Holding this button on the back of a hand-held syringe brings in its repeat-dose stop; letting go clears it. Distances are from the floor of the housing's cup, outward positive.

- Housing: a cup 4.6 mm wide with its rim at 3.1 mm. A 3.2 mm hole leads from its floor through the wall to -1.15 mm. The button is put in from outside.
- Retaining washer, DIN 6799 size 2.3, 6 mm across and 0.6 mm thick: at rest it lies from -3.3 to -2.7 mm on the button and holds the stop's lever back.
- Return spring, 4.3 mm outside, of 0.5 mm wire: it presses outward on the washer with about 4 N at rest and 9 N when pushed in, and must stay centred.
- Travel is 2.45 mm. A harder press must end on the housing, not on the spring, and the fingertip should hardly have to enter the cup.
- It must not tilt and jam, and gets no grease.
- Ethanol wipes; room temperature; 2,000 a year.

A short button jams if it is guided at one place only. This one runs at two: its 3 mm stem in the wall's hole and its 4.4 mm head in the cup, each with 0.1 mm a side. From the wall's inner face to the cup's rim is 4.25 mm.

At rest the head's underside stands 2.45 mm above the cup's floor, which sets the travel. It then lands on the floor with an overlap of 0.6 mm all round, so a hard press goes into the housing. The head is 3 mm long: 2.35 mm stands proud at rest, and it ends 0.1 mm below the rim when pressed.

The washer sits in a groove of 2.3 mm diameter. The spring presses it on the groove's shoulder toward the head, a ring of 2.9 mm². Even if the washer touches only half of that, 9 N is about 6 MPa, which acetal bears easily; the neck carries none of it. Beyond the washer the stem goes on for 1.8 mm into the spring, whose inside is 3.3 mm, and centres it.

Acetal slides dry in the housing and stands ethanol. A mould would need side slides for the groove, or would leave a seam along both sliding faces; for 2,000 a year it is turned from bar along with the stem, and the head is faced afterwards.

The part in OpenSCAD (millimetres):

```openscad
// Stop button. From the face of its retainer that the return spring presses. Its head lands on the floor of its cup.
// That face, z = 0, lies at -3.3 mm in the brief, and z runs outward. STOP_Y and GUIDE_Y count from the syringe's middle plane, 7 mm inward of the cup's floor.

$fn = 96;

STOP_Y = 3.7;
STOP_STEM = 3;
STOP_D = 4.4;
STOP_L = 3;
STOP_TRAVEL = 2.45;
GUIDE_Y = [7, 10.1];  // floor and rim of the cup that guides the button's head; its stem runs in the wall
RETAINER_GROOVE = 2.3;
RETAINER_T = 0.6;
STOP_HEAD = GUIDE_Y[0] + STOP_TRAVEL - STOP_Y;

// half section as [r, z]
section = [
    [0, -1.8],
    [STOP_STEM / 2 - 0.3, -1.8],
    [STOP_STEM / 2, -1.5],
    [STOP_STEM / 2, -0.05],
    [RETAINER_GROOVE / 2, -0.05],
    [RETAINER_GROOVE / 2, RETAINER_T],
    [STOP_STEM / 2, RETAINER_T],
    [STOP_STEM / 2, STOP_HEAD],
    [STOP_D / 2, STOP_HEAD],
    [STOP_D / 2, STOP_HEAD + STOP_L - 0.5],
    [STOP_D / 2 - 0.5, STOP_HEAD + STOP_L],
    [0, STOP_HEAD + STOP_L]
];

rotate_extrude()
    polygon(section);
```
